An inflatable pipe plug needs a front end piece that carries the bladder's neck, screws to the core tube and lets test smoke out. Count from the bladder's front face, backwards into the bladder. The neck is soft rubber of 16.6 mm bore and 2.5 mm wall, 15 mm long, with an inner bead 2 mm high and 2.5 mm long at its crest, whose square front face lies 6.5 mm back and whose rear face slopes at 45°; from 4 mm back the bore widens at 45°, to 20.6 mm over the front 2 mm; a 7 mm wide band pinched to 20.5 mm bore is centred 8.8 mm back. The core tube's 15 mm shoulder stands 15 mm back, and from it an M10 x 1 end with a 5 mm smoke bore reaches 18 mm forwards. Anaerobic sealant in this thread keeps the bladder's air out of the smoke bore. The neck pulls with about 115 N. The piece goes first into oily pipes, and 20,000 are made a year.

The pull and the thread call for metal, and everything is round, so I turn the nose from 6061 aluminium bar and anodise it black.

The neck sits on a 17 mm land. The band leaves 1.75 mm for the 2.5 mm rubber, a squeeze of 30%. A groove takes the bead, and its square wall offers 94 mm² to the 115 N, about 1.2 MPa on the rubber. The groove's floor is 13 mm across, which still leaves 1.5 mm of metal over the M10 thread. In front, a 21 mm collar is wider than the band's bore, so the band cannot follow the rubber off.

The thread is tapped 21 mm deep, three pitches more than the 18 mm screw, to give the tap room for its lead. Smoke leaves by a 9 mm bore with a countersunk mouth. The front part, 17 mm across and 16.5 mm long, has a 1 mm radius at its tip, and edges that touch rubber are rounded by 0.5 to 1 mm.

The model, in CadQuery:

```python
"""Nose. z = 0 is the bladder's front face and z runs forwards, so what lies back in the bladder has a negative z."""

import cadquery as cq

EDGE = 0.3
TAP_LEAD = 3  # pitches that the hole is tapped beyond the end of its screw
ROOT_R = 0.8
LIP_R = 0.5
NECK_L = 15
NOSE_D, NOSE_L, NOSE_R = 17, 16.5, 1
NOSE_COLLAR, NOSE_COLLAR_L, NECK_BEAD_H, NECK_BEAD_L, NECK_BEAD_AT = 21, 2, 2, 2.5, 6.5
CORE_THREAD = 10
CORE_PITCH = 1
CORE_TIP = 18
NOSE_TAP = CORE_TIP + TAP_LEAD * CORE_PITCH


def neck_seat(d, end):
    """Where nose and bladder meet, as (radius, z): a bead in a groove whose square wall takes the pull, then a round collar."""
    land, rise = d / 2, (NOSE_COLLAR - NOSE_D) / 2
    floor, wall, flank = land - NECK_BEAD_H, end - NECK_BEAD_AT, end - NOSE_COLLAR_L
    return [(land, end - NECK_L, LIP_R), (land, wall - NECK_BEAD_L - NECK_BEAD_H, LIP_R), (floor, wall - NECK_BEAD_L, LIP_R),
            (floor, wall, LIP_R), (land, wall, ROOT_R), (land, flank - rise, NOSE_R), (land + rise, flank, NOSE_R), (land + rise, end, NOSE_R)]


def half_section(*points):
    """A sketch of (radius, z) corners, to be revolved about z; a third number rounds that corner."""
    sketch = cq.Sketch().polygon([p[:2] for p in (*points, points[0])])
    for r, z, radius in (p for p in points if len(p) == 3):
        sketch = sketch.reset().vertices(cq.selectors.NearestToPointSelector((r, z, 0))).fillet(radius)
    return sketch.reset()


seat = neck_seat(NOSE_D, 0)
section = half_section((0, -NECK_L), *seat, (NOSE_D / 2, 0, EDGE), (NOSE_D / 2, NOSE_L, NOSE_R), (0, NOSE_L))
nose = (
    cq.Workplane("XZ")
    .placeSketch(section)
    .revolve(360, (0, 0, 0), (0, 1, 0))
    .faces(">Z")
    .workplane()
    .cskHole(CORE_THREAD - CORE_PITCH, CORE_THREAD, 90)  # smoke outlet
    .cut(cq.Workplane("XY", origin=(0, 0, -NECK_L)).circle(CORE_THREAD / 2).extrude(NOSE_TAP))
)

result = nose
```
